In a gripper for heavy reels, each jaw swings about an upright pivot, and this part is its first straight member. Measured from the pivot, it starts on the flat face of a 50 mm square boss, 25 mm out. It ends at a knee 178 mm out, where the next member, 50 wide and 70 high outside, turns inward by 34 degrees. Both joints are welded. The jaw's pad presses on the reel 270 mm from the pivot with up to 5.6 kN, and carries half of 120 kg. A frame plate passes over the boss end, 37 mm above the arm's middle. On one of the two jaws, a hose clip with a 6 mm push-in peg sits 120 mm from the pivot, on the side facing the reel. 120 are needed a year.

The grip bends the arm sideways, most of all at the boss: 5.6 kN × 0.245 m = 1.37 kN m. A rectangular tube of 50 × 70 × 3 has 10,600 mm³ in that direction, which gives 129 MPa. Half the reel's weight adds 11 MPa the other way. S355 takes this with a good margin, and a hollow section keeps weight off the lifted tool.

The 50 mm side matches the boss, and the whole outline matches the next member, so the weld at the knee runs round equal edges. At 70 high, the tube passes 2 mm under the frame plate.

It is sawn to 153 mm on its centre line, square at the boss. The other end is cut at 17 degrees, half the knee's angle. One 6 mm hole, 95 from the square end, takes the clip's peg. On the other jaw it stays empty, so that one part serves both. The tube is welded bare, and the whole jaw is zinc plated afterwards: welding over zinc gives off harmful fume and leaves pores in the weld.

CAD program (build123d, mm):

```python
"""Jaw arm. z runs from the boss face, 25 mm from the jaw's pivot, to the knee; the reel is on the -x side.
JAW_PIVOT, JAW_KNEE_Y and JAW_CLIP_Y are measured from the reel's centre."""

import math
from build123d import *

def sin(a):
    return math.sin(math.radians(a))


def cos(a):
    return math.cos(math.radians(a))


def box_tube(w, h, wall):
    return {"type": "box", "w": w, "h": h, "wall": wall, "r": 1.5 * wall}


def length_of(section, length, start=0, end=0):
    """Stock along z from 0, with the mitres at its two ends."""
    return {"section": section, "length": length, "start": start, "end": end}


CLIP_PEG = 6
JAW_PIVOT = (420, 270)
JAW_KNEE_Y = 92
JAW_BEND = 34
JAW_W = 50
JAW_H = 70
JAW_WALL = 3
JAW_ARM = length_of(box_tube(JAW_W, JAW_H, JAW_WALL), JAW_PIVOT[1] - JAW_W / 2 - JAW_KNEE_Y, 0, JAW_BEND / 2)
JAW_CLIP_Y = 150
LOW = (Align.CENTER, Align.CENTER, Align.MIN)


def rounds(d, points=((0, 0),), mode=Mode.ADD):
    with Locations(*points):
        Circle(d / 2, mode=mode)


def holes(d, points=((0, 0),)):
    rounds(d, points, Mode.SUBTRACT)


def peg(d, at, way, length, mode=Mode.ADD):
    with Locations(Plane(at, z_dir=way)):
        Cylinder(d / 2, length, align=LOW, mode=mode)


def bore(d, at, way, depth):
    peg(d, at, way, depth, Mode.SUBTRACT)


def sawn(section, length, start, end):
    spare = section.get("d") or section["w"]
    with BuildPart() as piece:
        with BuildSketch(Plane.XY.offset(-spare)):
            if "d" in section:
                Circle(section["d"] / 2)
                if "wall" in section:
                    holes(section["d"] - 2 * section["wall"])
            elif "wall" in section:
                w, h, wall, r = (section[k] for k in ("w", "h", "wall", "r"))
                RectangleRounded(w, h, r)
                RectangleRounded(w - 2 * wall, h - 2 * wall, r - wall, mode=Mode.SUBTRACT)
            else:
                Rectangle(section["w"], section["h"])
        extrude(amount=length + 2 * spare)
        split(bisect_by=Plane((0, 0, 0), z_dir=(-sin(start), 0, cos(start))), keep=Keep.TOP)
        split(bisect_by=Plane((0, 0, length), z_dir=(-sin(end), 0, cos(end))), keep=Keep.BOTTOM)
    return piece.part


with BuildPart() as piece:
    add(sawn(**JAW_ARM))
    bore(CLIP_PEG, (0, 0, JAW_PIVOT[1] - JAW_W / 2 - JAW_CLIP_Y), (-1, 0, 0), JAW_W)

result = piece.part
```
